- This part presses a bundle of fourteen leads, in a rubber insert, down onto a fixed bar in a robot's base.
- Datum: the bundle's middle, which lies level with the bar's flat top.
- Insert: 52 mm across when free, 20 mm long. Its lower half lies in a half-round groove of 25 mm radius; the upper half needs the same squeeze.
- Bar: 20 mm thick, with two M5 threads, 12 mm deep, 34 mm either side of the datum.
- Room above the datum: 53 mm. The screws are driven from above, before the bar goes into the base.
- Loads: the rubber's push, and tugs along the leads.
- 400 a year, in a dry, closed space.

The squeeze should come from the metal and not from the fitter's hand. So the clamp has a flat underside with a half-round groove of 25 mm radius, and it stops when it meets the bar. The insert then goes from 52 to 50 mm all round.

I make the block 84 mm long, which leaves 8 mm beyond each screw's axis, and as thick as the bar, 20 mm. At 35 mm high it keeps 10 mm over the groove and stays well below the roof. Two plain 5.5 mm holes take the M5 screws through the full height.

Like many small blocks, it is cheapest from drawn flat bar, here 6061-T6: saw it, drill it and mill the half-round groove straight into its edge, so that a bar 35 mm wide will do.

The model, in CadQuery:

```python
"""Cable clamp. The bundle's middle lies at x = 4, y = 0, z = 0, so the origin is 4 mm to its side; z points up."""

import cadquery as cq

CLEAR = {3: 3.4, 4: 4.5, 5: 5.5, 6: 6.6, 8: 9, 10: 11, 12: 13.5}

BAR_SIZE = (290, 20, 35)
TRUNK_X, TRUNK_GROOVE = 4, 50
CLAMP_ENDS, CLAMP_SCREWS = ((TRUNK_X - half, TRUNK_X + half) for half in (42, 34))
CLAMP_HIGH = BAR_SIZE[2]

bar_groove = (
    cq.Workplane("XZ")
    .center(TRUNK_X, 0)
    .circle(TRUNK_GROOVE / 2)
    .extrude(BAR_SIZE[1], both=True)
)

clamp = (
    cq.Workplane("XY", origin=(TRUNK_X, 0, 0))
    .box(CLAMP_ENDS[1] - CLAMP_ENDS[0], BAR_SIZE[1], CLAMP_HIGH, centered=(True, True, False))
    .cut(bar_groove)
    .faces(">Z")
    .workplane(origin=(0, 0, CLAMP_HIGH))
    .pushPoints([(x, 0) for x in CLAMP_SCREWS])
    .hole(CLEAR[5])
)

result = clamp
```
